- Sets the jacket strain relief of an 8P plug, whose tail sticks out of a crimper's head.
- Datum: the front face of the moving ram, z = 0 and positive outward; y along the stroke, x = 0 on the plug's centreline. Positions are at the end of the stroke.
- Fixing points on the ram: M3 thread at y = 46.6, 3 mm pin hole at y = 39.4.
- It moves 4.55 mm back from here, inside a notch 10.6 mm wide with its floor at y = 27.6, in a fixed plate that covers z = 0.05 to 1.95.
- The plug's window spans z = 2.35 to 5.35. The relief must be pressed to y = 56.
- Allow 300 N on the tip, along the stroke.
- 50,000 a year; must come off for replacement.

The relief lies outside the head, so the punch is a block on the ram's face with a tooth that reaches up into the plug's window. As a separate piece it leaves that face flat for grinding.

The block is 10.2 mm wide, 0.2 mm clear of the notch on each side, and 16 mm long. Its lower end is at y = 35.2 and drops to 30.65, still 3 mm above the notch's floor. It is 5.5 mm thick, enough to stand behind the whole tooth.

The tooth is 8.4 mm wide. Its tip runs from z = 3.05 to 4.85, inside the window, and ends at y = 56.06. At 300 N the tip sees 300 / (8.4 × 1.8) = 20 MPa.

A screw clamps the block and a spring pin takes the push, so the screw's 3.4 mm clearance hole does not set the height. I investment cast it in 42CrMo4, drill the pin hole, harden and blacken it.

The part in OpenSCAD (millimetres):

```openscad
// Outer punch. The plug's centreline is at x = 1 here, not at x = 0 as in the brief; y and z are the brief's.

$fn = 96;

GAP = 13.3;
PLAY = 0.1;
NOTCH = 10.6;
CAVITIES = [[-13.3, 9.8, 6, 6.3, 3.4], [1, 11.85, 8, 6.3, 3.4], [14.3, 7.8, 4, 5.2, 2.8]];
X8 = CAVITIES[1][0];
ROOF = 62;
JACKET_RELIEF = 17.2;
CRIMP_HEIGHT = 6.02;
OVERSTROKE = 0.08;
RAM_T = GAP - PLAY;
RIB_TOP = ROOF - CRIMP_HEIGHT + OVERSTROKE;
BLOCK_L = 16;
BLOCK_T = 5.5;
BLOCK_Y = 43.2;
BLOCK_SCREW = [X8, 46.6];
BLOCK_PIN = [X8, 39.4];
SPRING_PIN = 3;
JACKET_Z = JACKET_RELIEF - GAP / 2 - RAM_T / 2;
JACKET_PUNCH = [
    [50, 0],
    [53.5, 0],
    [53.5, JACKET_Z - 1.1],
    [RIB_TOP, JACKET_Z - 0.9],
    [RIB_TOP, JACKET_Z + 0.9],
    [50, JACKET_Z + 0.9]
];

drilled = true;

eps = 0.01;

module block_outline(inset = 0, r = 0.8) {
    offset(r = r - inset)
        square([NOTCH - 0.4 - 2 * r, BLOCK_L - 2 * r], center = true);
}

module block(chamfer = 0.4) {
    translate([X8, BLOCK_Y, 0])
        hull() {
            linear_extrude(BLOCK_T - chamfer) block_outline();
            linear_extrude(BLOCK_T) block_outline(chamfer);
        }
}

// the tooth that sets the 8P jacket's strain relief
module tooth(r = 0.5) {
    translate([X8, 0, 0])
        rotate([90, 0, 90])
            linear_extrude(2 * 4.2, center = true)
                offset(r = -r) offset(delta = r)
                    polygon(JACKET_PUNCH);
}

module hole(at, d) {
    translate([at[0], at[1], -eps])
        cylinder(d = d, h = BLOCK_T + 2 * eps);
}

difference() {
    union() {
        block();
        tooth();
    }
    hole(BLOCK_SCREW, 3.4);
    if (drilled)
        hole(BLOCK_PIN, SPRING_PIN);
}
```
